We need 1,000 of these a year, ten for each acid-bath rack. Each one keeps an end plate on the end of a rod; a press fit between the two takes all side loads.

From the plate's outer face inward, on one axis:
- a counterbore 14 mm across and 5 mm deep
- a hole 8.8 mm across through 2.5 mm of plate
- a gap of 0.1 mm
- the rod's M8 x 1.25 thread, 19.5 mm deep, with a drain that starts 20 mm from the rod's end and must stay open

The pull is 25 N at most. Nothing may stand out of the counterbore, work loose, or let the bath past into the thread. The liquids are hydrofluoric acid, sulfuric acid and pure water, to 250 °C for short runs. No metal. Service staff carry flat screwdrivers.

With metal excluded and hot acid outside, the screw is turned from PTFE rod. Its M8 stress area of 36.6 mm² yields near 370 N cold at 10 MPa, against a pull of 25 N.

A soft thread needs length. The 20 mm shank passes 2.6 mm of plate and gap and enters the rod by 17.4 mm. Less the 1 mm chamfer at its tip, that engages two diameters, and the tip stops 2.6 mm short of the drain.

The head does more than bear on the plate. At 14.1 mm it is 0.1 mm tight in the counterbore, so friction locks it and the fit keeps the bath from passing it. Chamfers of 0.5 mm help it in. It is 3.5 mm high and ends 1.5 mm below the plate's face.

The slot, 2 mm wide and 1.8 mm deep, is milled right across for a flat screwdriver and leaves 1.7 mm of head beneath it.

CAD program (FreeCAD, mm):

```python
"""Screw. The head bears on z = 0."""

import FreeCAD as App
import Part
from FreeCAD import Vector

TIGHT = 0.1  # interference of the head in its counterbore
CHAMFER = 0.5  # both rims of the head
THREAD_D = 8
SCREW_L = 20
TIP_CHAMFER = 1
CBORE_D = 14
HEAD_D, HEAD_H = CBORE_D + TIGHT, 3.5
DRIVE_W, DRIVE_DEPTH = 2, 1.8

head = Part.makeCylinder(HEAD_D / 2, HEAD_H)
head = head.makeChamfer(CHAMFER, [e for e in head.Edges if isinstance(e.Curve, Part.Circle)])

shank = Part.makeCylinder(THREAD_D / 2, SCREW_L, Vector(0, 0, -SCREW_L))
tip = [e for e in shank.Edges if abs(e.CenterOfMass.z + SCREW_L) < 0.01]
shank = shank.makeChamfer(TIP_CHAMFER, tip)

drive = Part.makeBox(
    2 * HEAD_D, DRIVE_W, DRIVE_DEPTH, Vector(-HEAD_D, -DRIVE_W / 2, HEAD_H - DRIVE_DEPTH)
)

screw = head.fuse(shank).removeSplitter().cut(drive)

result = screw
Part.show(result)
```
